We need the rod that holds a photoelectric sensor beside a conveyor, next to a robot's pedestal. Take the top face of the steel post below it as datum. The post is 25 mm across and has an M10 hole in its top, threaded 20 mm deep. The sensor's mount is bought: it is 44 mm high, slides on a 14 mm rod and is held by two M5 screws. Its middle sits 253 or 298 mm above the datum, depending on the sensor. Sensor and mount weigh 190 g, and the sensor stands 25 mm to one side. Its 6 mm lead is tied down the rod. Nothing limits the height above. The hall is dry and dusty, and pallets and bags will knock the rod now and then, so a fitter must be able to change it on the spot. 1,200 a year.

The highest mount sets the length: its middle at 298 mm plus half its 44 mm height gives 320 mm above the post, and the same rod serves the lower sensors. The mount fixes the diameter at 14 mm, so bright C45 bar is used as drawn: only its ends and a neck are turned, and two flats are milled.

The lower end carries an M10 thread on a 16 mm spigot, which fits the 20 mm of thread in the post without bottoming. A relief 7.6 mm across and 3 mm long lets the thread run out, so that the 14 mm shoulder seats flat on the post. On a plain rod the relief is the thinnest section, so a hard knock breaks the rod there: drawn C45 may stretch only 7%, or 0.2 mm over those 3 mm, and the top then leans about 7 mm before the relief cracks. A plain rod can't be changed on the spot after that, because its thread stays in the post, 3 mm down, and even a whole one gives a spanner no hold. So this rod has two flats 12 mm across, from 3 to 13 mm above the post, and over them a neck 7 mm across, from 16 to 24 mm above the post. The neck gives at about 29 N m, or 95 N at the rod's top, and the relief at about 37 N m even without help from its shoulder, which bears on a ring only 1 mm wide. So the rod fails above the flats, its foot is unscrewed by them, and a new one is screwed in. Only a knock that is both lower than about 85 mm above the post and harder than 400 N can still break the relief first, if the shoulder gives no help; the thread must then be drilled out. Ends have 1 mm chamfers, which lead the mount on. Zinc plating is enough for a dry hall and adds little to the diameter.

The model, in CadQuery:

```python
"""Stalk."""

import cadquery as cq

LEAD_IN = 1
STALK_D = 14
STALK_LENGTH = 320
STALK_THREAD = 16
NECK_D, NECK_FROM, NECK_TO = 7, 16, 24  # a hard knock breaks the rod here, not in the thread's relief
FLATS, FLATS_FROM, FLATS_TO = 12, 3, 13  # for a spanner, below the neck


def stepped(start, *steps, edge=LEAD_IN):
    """The profile (r, z) of a shaft of steps (diameter, to z), with a chamfer on each outer edge."""
    points, radii = [], [d / 2 for d, _ in steps]
    for k, (r, (_, end)) in enumerate(zip(radii, steps)):
        proud = [not 0 <= n < len(steps) or r > radii[n] for n in (k - 1, k + 1)]
        points += [(r - edge, start), (r, start + edge)] if proud[0] else [(r, start)]
        points += [(r, end - edge), (r - edge, end)] if proud[1] else [(r, end)]
        start = end
    return points


STALK = stepped(-STALK_THREAD, (10, -3), (7.6, 0), (STALK_D, NECK_FROM), (NECK_D, NECK_TO), (STALK_D, STALK_LENGTH))


def make_stalk():
    stalk = (
        cq.Workplane("XZ")
        .polyline([(0, -STALK_THREAD), *STALK, (0, STALK_LENGTH)])
        .close()
        .revolve(360, (0, 0, 0), (0, 1, 0))
    )
    flats = (
        cq.Workplane("XY", origin=(0, 0, FLATS_FROM))
        .pushPoints([(0, side * (FLATS + STALK_D) / 2) for side in (-1, 1)])
        .rect(STALK_D, STALK_D)
        .extrude(FLATS_TO - FLATS_FROM)
    )
    return stalk.cut(flats)


result = make_stalk()
```
